A wheel hub motor has 30 magnets round the inside of its aluminium hub, north and south in turn. They need a ring behind them that closes their magnetic path and holds them.

The hub's bore is 113 mm and ends at a shoulder, which is the datum. The magnets stand on that shoulder too. They are 30 long, 3 thick, and curved to a 53.5 radius on the back, where they are bonded. They give about 1 T in the air gap. The motor's cover reaches into the bore to 33.5 from the shoulder.

Torque is 12 N m at the peak, and the hub can warm up by 80 K. The ring goes in from the open end, before the magnets. Some damp may get in. Quantity: 1,000 a year.

The ring has to carry flux, so it is mild steel, turned from tube and zinc plated. Half a magnet's width, 5.6 mm, sends its flux through the 3 mm wall: 1 x 5.6 / 3 = 1.9 T, close to saturation. A 2 mm wall would have to carry 2.8 T, which steel can't.

It is 0.09 mm larger than the hub's bore. Over 80 K the aluminium outgrows the steel by 11e-6 x 113 x 80 = 0.10 mm, so a plain press fit would come loose. Straight knurling bites into the bore, but no deeper than that 0.09 mm, so alone it would come clear by 0.01 mm on the diameter and couldn't be trusted with the torque when the hub is hot. The ring is therefore also bonded in, with a retaining compound rated for 150 °C and its activator, as the compound sets slowly between zinc and aluminium. The peak torque is 12 / 0.0565 = 212 N at the bore; over 113 x pi x 30 = 10,650 mm2 that is 0.02 N/mm2, and such a compound holds several. Following the hub over the last 0.01 mm pulls on the bond with 210,000 x 0.01 / 113 x 3 / 56.5 = 1 N/mm2 at most, which it holds too.

At 31 mm the ring backs the magnets' full length and stays 2.5 short of the cover. A 1 mm chamfer leads it into the hub, and a small one at the open end leads the magnets in.

CAD program (FreeCAD, mm):

```python
"""Back ring, about the z axis: the hub's shoulder lies at z = 18, and the hub's open end is toward -z."""

import FreeCAD as App
import Part
from FreeCAD import Vector

HUB_BORE = 113
STACK_TO = 18
STATOR_D = 100
AIR_GAP = 0.5
MAGNET_T = 3
RING_FROM, RING_PRESS, RING_CHAMFER = -13, 0.09, 1  # the outside is straight-knurled (not modelled) and bonded in with retaining compound, as the press alone would let go in a hot hub
LEAD_IN = 0.5


def section(*points):
    """A closed outline of (radius, z) points, ready to revolve about z."""
    corners = [Vector(r, 0, z) for r, z in points]
    return Part.Face(Part.makePolygon(corners + corners[:1]))


RING_BORE = STATOR_D + 2 * (AIR_GAP + MAGNET_T)

outside, bore = (HUB_BORE + RING_PRESS) / 2, RING_BORE / 2
ring = section(
    (bore, RING_FROM + LEAD_IN),
    (bore + LEAD_IN, RING_FROM),
    (outside, RING_FROM),
    (outside, STACK_TO - RING_CHAMFER),
    (outside - RING_CHAMFER, STACK_TO),
    (bore, STACK_TO),
).revolve(Vector(0, 0, 0), Vector(0, 0, 1), 360)

result = ring
Part.show(result)
```
